- Front half of a tilting camera's case, under a toy quadcopter; 100,000 a year.
- Datum: x is the tilt axis, z the lens axis forward, y up.
- Back half: meets it at z 0, outline 35 x 29.4 mm; 1.4 mm screws come through it at (11.5, -9) and (-11.5, 9).
- Circuit board: 31.5 x 26 mm, z 4.1 to 4.9, 3.2 mm holes at those two points; it must not rattle.
- Behind the board: the servo's flat side and a post of the back half at (13.2, 10.5) meet it at z 4.1. In front, a 4 mm foam pad is squeezed to 2.9 mm between the board's flat cable socket and the image sensor, which bears on the lens disc.
- Lens disc: 25.5 mm across, z 16 to 17, enters from behind and shows at the front.
- Fixed drum: face at x -18, 10.1 mm bore to x -21.3; the case hangs and turns in it. The servo's 7.6 mm collar lies inside, up to x -18.
- Three 0.7 mm leads leave at the top of the joint, x 8.2, and must not pull out.
- Floor 32 mm below the tilt axis.
- Load: 2 N in a tumble.

The case hangs by a hollow trunnion with a servo collar inside, so the joint runs through the tilt axis. Each half then forms half of the trunnion, and the collar is simply laid in. The trunnion is 9.9 mm outside and 7.7 mm inside, which leaves a 1.1 mm wall and a gap of 0.1 mm on each side in the drum, 0.2 mm of play in all.

ABS is injection moulded straight along the lens axis. The box is 10 mm deep, and a barrel about 28 mm across runs on to z 18. Its front corner sweeps 22.4 mm, well clear of the floor.

The barrel's bore ends in a lip with a 24.4 mm opening, so the lens disc stops at z 17 and can't fall out forwards.

Two posts pass through the board's holes and take the screws. Their shoulders and two thin posts at the other corners meet the board at z 4.9. The foam presses it back on the servo and the back half's post, which keeps it from rattling. A notch 0.6 mm deep pinches the 0.7 mm leads against the back half. The top edge also has a 12 mm window.

CAD program (CadQuery, mm):

```python
"""Camera front."""

import math
import cadquery as cq

WALL = 1.0
DRAFT = 0.75
SMALL_PILOT = 1.1
SMALL_BOSS = 3.0
CASE_W = 35
CASE_H = 29.4
CASE_FRONT = 10
CASE_R = 3
CASE_WALL = 1.1
BARREL_D, BARREL_END, BEZEL_D, WINDOW = 28, 18, 25.2, (12, 4.1)
LEAD_D, LEAD_X = 0.7, 8.2
TRUNNION_D = 9.9
TRUNNION_END = -21
SERVO = (14, 16, 8.2)
SERVO_TOP = -16.3
SERVO_COLLAR = (7.6, 1.7)
CAMERA_BOARD = (31.5, 26, 0.8)
CAMERA_BOARD_Z = SERVO[2] / 2
CASE_SCREWS, CASE_PADS = [(11.5, -9), (-11.5, 9)], [(13.2, 10.5), (-13.2, -10.5)]


def tan(degrees):
    return math.tan(math.radians(degrees))


def post(d, tip, root, draft=DRAFT, points=((0, 0),)):
    """A drafted round, d across at the height tip and widening toward the height root."""
    high = abs(root - tip)
    cone = cq.Solid.makeCone(
        d / 2, d / 2 + high * tan(draft), high, cq.Vector(0, 0, tip), cq.Vector(0, 0, root - tip)
    )
    return cq.Workplane("XY").pushPoints(list(points)).eachpoint(lambda loc: cone.moved(loc))


def rib(x, y, tip, draft=DRAFT, radius=0):
    """A drafted block, x by y at the height tip and widening toward the joint."""
    grow = tip * tan(draft)
    wide = cq.Sketch().rect(x + 2 * grow, y + 2 * grow)
    if radius:
        wide = wide.vertices().fillet(radius + grow).reset()
    return cq.Workplane("XY").placeSketch(wide).extrude(tip, taper=draft)


def case_form(end, wall):
    """The front half of the camera's case, from the joint to the front."""
    taper = 2 * end * tan(1)
    form = rib(CASE_W - taper - 2 * wall, CASE_H - taper - 2 * wall, end - wall, 1, CASE_R - wall)
    return form.faces(">Z").edges().fillet(0.6 if wall else 1.2)


def trunnion(d, start):
    return (
        cq.Workplane("YZ", origin=(start, 0, 0))
        .moveTo(d / 2, 0)
        .threePointArc((0, d / 2), (-d / 2, 0))
        .close()
        .extrude(TRUNNION_END - start)
    )


seat = CAMERA_BOARD_Z + CAMERA_BOARD[2]

front = (
    case_form(CASE_FRONT, 0)
    .union(post(BARREL_D - 0.4, BARREL_END, CASE_FRONT - 2, 1))
    .faces(">Z")
    .edges()
    .fillet(0.6)
    .union(trunnion(TRUNNION_D, 0.5 - CASE_W / 2))
    .cut(case_form(CASE_FRONT, CASE_WALL))
    .cut(trunnion(SERVO_COLLAR[0] + 0.1, SERVO_TOP + 1))
)

# The window on top, and the notch in which the halves pinch the three leads.
front = front.cut(rib(WINDOW[0], 4, WINDOW[1], 2).translate((0, CASE_H / 2, 0))).cut(
    rib(3 * LEAD_D + 0.2, 4, LEAD_D - 0.1, 2).translate((LEAD_X, CASE_H / 2, 0))
)

front = (
    front.cut(post(BEZEL_D - 0.8, BARREL_END - WALL, BARREL_END, 5))
    .union(post(SMALL_BOSS + 0.9, seat, CASE_FRONT - 0.5, points=CASE_SCREWS))
    .union(post(SMALL_BOSS - 0.05, 0, seat, points=CASE_SCREWS))
    .cut(cq.Workplane("XY").pushPoints(CASE_SCREWS).circle(SMALL_PILOT / 2).extrude(6))
    .union(post(1.6, seat, CASE_FRONT - 0.5, points=CASE_PADS))
    .cut(post(BARREL_D - 0.4 - 2 * WALL, BARREL_END - WALL, seat, 1))
)

result = front
```
